In a rotary hydraulic actuator, a steel stop fixed in the barrel parts two oil chambers, and this seal keeps oil from passing round it at up to 230 bar. The stop sits between a barrel of 110 bore, a hub of 78 that turns relative to it and two end caps 68 apart, with a gap of 0.05 to barrel and caps. A groove 4 wide runs right round the stop, its floor 4.5 from each of those four surfaces; on the hub's side a sliding bar 2 thick lies between seal and hub and must be pressed onto it. Twenty a year, in mineral oil up to 80 °C.

Three sides of the stop face still surfaces and one faces a moving hub, so a single rubber frame can do both jobs: seal directly on barrel and caps, and act as a spring behind the bar.

I cut it from 2.5 mm NBR sheet of 90 Shore, hard enough to stay out of the 0.05 gaps. A flat frame needs no mould, which suits twenty a year, and it has no joint at the corners.

The limbs on barrel and caps are 5.3 wide in a 4.5 deep groove, so they are squeezed by 0.8, or 15%. On the hub's side the bar leaves 2.5, and a limb of 3.1 is squeezed by 0.6. The sheet is thinner than the groove is wide because squeezed rubber needs somewhere to go: 5.3 × 2.5 fills 13 of the groove's 18 mm². The whole frame measures 69.6 × 15.4.

The part in FreeCAD (millimetres):

```python
"""Swing stop seal."""

import FreeCAD as App
import Part
from FreeCAD import Vector

VANE_SEAL_T, VANE_SEAL_W, VANE_SQUEEZE = 2.5, 4.5, 0.8  # rubber of 90 Shore: thickness, depth of its groove, and what it stands proud
SLIPPER, SLIPPER_SQUEEZE = 2, 0.6  # thickness of the PTFE that slides; what it squeezes the rubber behind it

bore, hub, length = 110, 78, 68
half = length / 2


def block(x, y, z):
    return Part.makeBox(x[1] - x[0], y[1] - y[0], z[1] - z[0], Vector(x[0], y[0], z[0]))


def strip_seal(outer, inner, seal_half):
    """The rubber in a seal groove: outer and inner are spans of x."""
    seal = block(outer, (-VANE_SEAL_T / 2, VANE_SEAL_T / 2), (-seal_half, seal_half))
    inner_half = half - VANE_SEAL_W
    return seal.cut(block(inner, (-VANE_SEAL_T, VANE_SEAL_T), (-inner_half, inner_half)))


result = strip_seal((hub / 2 + SLIPPER - SLIPPER_SQUEEZE, bore / 2 + VANE_SQUEEZE), (hub / 2 + VANE_SEAL_W, bore / 2 - VANE_SEAL_W), half + VANE_SQUEEZE)
Part.show(result)
```
